Each rounded corner of a robot's plastic covers has a light behind a slot, and the slot needs a cover that lets the light through. The cover's corner has a radius of 130 mm. The slot is 16 mm high; it starts 72 mm before the corner's arc and ends 50° round it. Its ends are bevelled by the cutter. The wall leans in by 1°. A self-adhesive LED strip, 10 mm high and 2 mm thick, must sit in the slot and needs something to stick to. A bumper lower down stands out by 24 mm and takes the knocks. With four corners on a robot, 1,200 are needed a year.

I lay the lens on the outside of the cover, where it hides the slot's rough bevelled ends and can be glued all round. It is a 3 mm strip of opal acrylic, 32 mm high, so it laps the slot by 8 mm above and below. It starts 85 mm before the arc and runs 58° round it, which gives at least 13 mm of lap at the middle of each end. The LED strip sticks to its back and sits in the slot. It must be bought with clear adhesive on its lit face: the usual strip has the adhesive behind its LEDs, and would shine into the cover instead of through the lens.

The strip is laser-cut flat and bent hot over a form to the corner's 130 mm radius. That needs no mould. The wall's lean opens a gap of only 0.6 mm over the lens's height, and the glue fills it. Both ends are half-round, so there is no corner to catch or peel. Because the lens is the same above and below its middle, one part fits all four corners when turned over.

The part in build123d (millimetres):

```python
"""Light lens."""

import math
from build123d import *

CUT = Mode.SUBTRACT
HALF_WIDTH, END_R, CORNER_R, CORNER_FLAT = 460, 845, 130, 30
SEAM_Z = 188
DRAFT = 1
LEAN = math.tan(math.radians(DRAFT))
LIGHT_Z, LIGHT_H, LIGHT_SWEEP, LIGHT_X, LIGHT_T = 209, 32, 58, 550, 3


def polar(r, angle, centre=(0, 0)):
    return (centre[0] + r * math.cos(math.radians(angle)), centre[1] + r * math.sin(math.radians(angle)))


def outline(points):
    """A face through corners (u, v) or (u, v, radius); "arc" before a point makes it the middle of an arc."""
    spots, legs = [p if p == "arc" else Vector(*p[:2]) for p in points], []
    for k, point in enumerate(points):
        if point == "arc":
            continue
        if points[k - 1] == "arc":
            legs.append(("via", spots[k]))
        elif len(point) > 2 and point[2]:
            back, on = (spots[k - 1] - spots[k]).normalized(), (spots[(k + 1) % len(spots)] - spots[k]).normalized()
            half = math.acos(back.dot(on)) / 2
            run, rise = point[2] / math.tan(half), point[2] / math.sin(half) - point[2]
            legs += [("to", spots[k] + back * run), ("via", spots[k] + (back + on).normalized() * rise), ("to", spots[k] + on * run)]
        else:
            legs.append(("to", spots[k]))
    edges, here, via = [], legs[0][1], None
    for kind, spot in legs[1:] + legs[:1]:
        if kind == "via":
            via = spot
        elif (spot - here).length > 1e-6:
            edges.append(Edge.make_three_point_arc(here, via, spot) if via is not None else Edge.make_line(here, spot))
            here, via = spot, None
    return Face(Wire(edges))


def both(half):
    return (-half, half)


def on_plane(plane, sketch, span, mode=Mode.ADD):
    extrude(plane.offset(span[0]) * sketch, amount=span[1] - span[0], dir=plane.z_dir, mode=mode)


def along_y(sketch, span, mode=Mode.ADD):
    """Extrudes a sketch in (x, z)."""
    on_plane(Plane.XZ, sketch, (-span[1], -span[0]), mode)


def along_z(sketch, span, mode=Mode.ADD):
    on_plane(Plane.XY, sketch, span, mode)


def end_sweep(radius=END_R, corner=CORNER_R):
    """Half the angle of a chassis end's main arc."""
    reach = math.hypot(radius - corner, CORNER_FLAT)
    return math.degrees(math.asin((HALF_WIDTH - corner) / reach) - math.atan2(CORNER_FLAT, radius - corner))


def corner_centre(radius=END_R, corner=CORNER_R):
    sweep = end_sweep(radius, corner)
    return polar(CORNER_FLAT, sweep + 90, polar(radius - corner, sweep))


LIGHT_R = CORNER_R - (LIGHT_Z - LIGHT_H / 2 - SEAM_Z) * LEAN + 0.05


def corner_band(radii, start, sweep):
    """A band round a chassis corner, about the corner's centre: straight from x = start, then through sweep."""
    rim = lambda r: [(start - corner_centre()[0], r), (0, r), "arc", polar(r, 90 - sweep / 2), polar(r, 90 - sweep)]
    back = rim(radii[0])
    return outline(rim(radii[1]) + [back[4], "arc", back[3], back[1], back[0]])


r = LIGHT_H / 2
tip = Plane(origin=(0, 0, 0), x_dir=Vector(*polar(1, -LIGHT_SWEEP)), z_dir=Vector(*polar(1, 90 - LIGHT_SWEEP)))
start = LIGHT_X - corner_centre()[0]
rounding = lambda u, s: outline([(u - s * r, r), "arc", (u, 0), (u - s * r, -r), (u - s * r, -r - 1), (u + s * 2, -r - 1), (u + s * 2, r + 1), (u - s * r, r + 1)])
with BuildPart() as lens:
    along_z(corner_band((LIGHT_R, LIGHT_R + LIGHT_T), LIGHT_X, LIGHT_SWEEP), both(r))
    along_y(rounding(start + 0.1, -1), (0, 200), CUT)
    on_plane(tip, rounding(-0.1, 1), (100, 200), CUT)

result = lens.part
```
